At the front of a printing press, one fixed piece receives each screen arm as it comes down. Design the plate that holds its guides. Heights are from the top of the press's beam, and depths are from the plate's front face.

- The beam is 75 mm wide and flat, with two M8 threads 25 mm to either side of the middle, 19.5 mm back.
- A lowered arm is 50 mm wide, with its underside at 58 mm. A screw head under it, 10 mm across, must land at 48 mm; its axis is 4 mm back.
- Behind the plate: two guide rollers, 50 mm across, on M8 bolts at 68 mm, 50.3 mm to either side, adjustable sideways by at least 5 mm each way.
- In front: two bearings, 30 mm across, on M10 bolts at 33 mm, 17.5 mm to either side, adjustable by at least 1 mm each way. They locate the print by a 5 mm thick fin under the arm, which drops between them to 25 mm.
- Loads: 70 N sideways at those bearings, 65 N down from the screw.
- 2,000 a year.

The sideways load locates the print, so the plate stands across the press and takes that load in its own plane. It is 3 mm S235, laser cut, folded once and zinc plated.

The outline is a U, 134 mm wide and 81 mm high. Its notch, 66 mm wide, lets the 50 mm arm in, and the notch's floor at 48 mm is the landing for the screw. The two 34 mm horns carry the rollers in slots of 22 x 8.5 mm, which give about 7 mm each way. Slots of 13 x 10.5 mm let the small bearings move 1.5 mm each way, to be set and then locked.

The foot folds back 31 mm and has two 9 mm holes for the bolts. Foot and fold are only as wide as the beam. The plate widens from 8 mm up, above the end of the bend at 6 mm, so the wings stay flat.

The part in CadQuery (millimetres):

```python
"""Gate."""

import cadquery as cq

SPINE_W = 75
CLEAR_M8 = 9
REGISTER_BEARING = (10, 30, 9)
CORNER = 3
ARM_W = 50
FIN_T = 5
GATE_T = 3
GATE_W = 134
GATE_H = 81
HORN_W = 34
NOTCH_H = 48
WING_H = 8
GATE_R = 5
GATE_FOOT = 31
GATE_BOLT = 25
GATE_BOLT_BACK = 19.5
ROLLER_D = 50
ROLLER_H = 68
ROLLER_SLOT = 22
ROLLER_SLOT_W = 8.5
ROLLER_PLAY = 0.3
REGISTER_H, REGISTER_PLAY = 33, 0.01
REGISTER_SLOT = (13, 10.5)  # each bearing is slid up to a fin and then locked
ROLLER_X = (ARM_W + ROLLER_D) / 2 + ROLLER_PLAY
REGISTER_X = (FIN_T + REGISTER_BEARING[1]) / 2 + REGISTER_PLAY
GATE_CORNERS = [(SPINE_W / 2, WING_H), (GATE_W / 2, WING_H), (GATE_W / 2, GATE_H),
                (GATE_W / 2 - HORN_W, GATE_H), (GATE_W / 2 - HORN_W, NOTCH_H)]  # from the foot's edge round to the notch


def angle_section(a, b, t, length):
    """An L of sheet, its outer corner at the origin, bent to a radius of one thickness."""
    return (
        cq.Workplane("YZ", origin=(-length / 2, 0, 0))
        .polyline([(0, 0), (a, 0), (a, t), (t, t), (t, b), (0, b)])
        .close()
        .extrude(length)
        .edges("|X").edges(cq.selectors.NearestToPointSelector((0, t, t))).fillet(t)
        .edges("|X").edges(cq.selectors.NearestToPointSelector((0, 0, 0))).fillet(2 * t)
    )


def both_sides(corners):
    return corners + [(-x, y) for x, y in reversed(corners)]


outline = (
    cq.Workplane("XZ", origin=(0, GATE_FOOT, 0))
    .polyline(both_sides([(SPINE_W / 2, 0), *GATE_CORNERS]))
    .close()
    .extrude(2 * GATE_FOOT)
    # inside corners, at the foot and the notch
    .edges("|Y")
    .edges(cq.selectors.BoxSelector((-SPINE_W / 2 - 1, -1, WING_H - 1), (SPINE_W / 2 + 1, 1, NOTCH_H + 1)))
    .fillet(1.5)
    # outside corners of the wings and horns
    .edges("|Y and (>Z or >X or <X)")
    .fillet(GATE_R)
)

gate = (
    angle_section(GATE_FOOT, GATE_H, GATE_T, GATE_W)
    .intersect(outline)
    .edges("|Z and >Y")
    .fillet(CORNER)
    .copyWorkplane(cq.Workplane("XZ", origin=(0, 0, ROLLER_H)))
    .rarray(2 * ROLLER_X, 1, 2, 1)
    .slot2D(ROLLER_SLOT, ROLLER_SLOT_W)
    .cutBlind(-GATE_T)
    .copyWorkplane(cq.Workplane("XZ", origin=(0, 0, REGISTER_H)))
    .rarray(2 * REGISTER_X, 1, 2, 1)
    .slot2D(*REGISTER_SLOT)
    .cutBlind(-GATE_T)
    .copyWorkplane(cq.Workplane("XY", origin=(0, GATE_BOLT_BACK, GATE_T)))
    .rarray(2 * GATE_BOLT, 1, 2, 1)
    .hole(CLEAR_M8)
)

result = gate
```
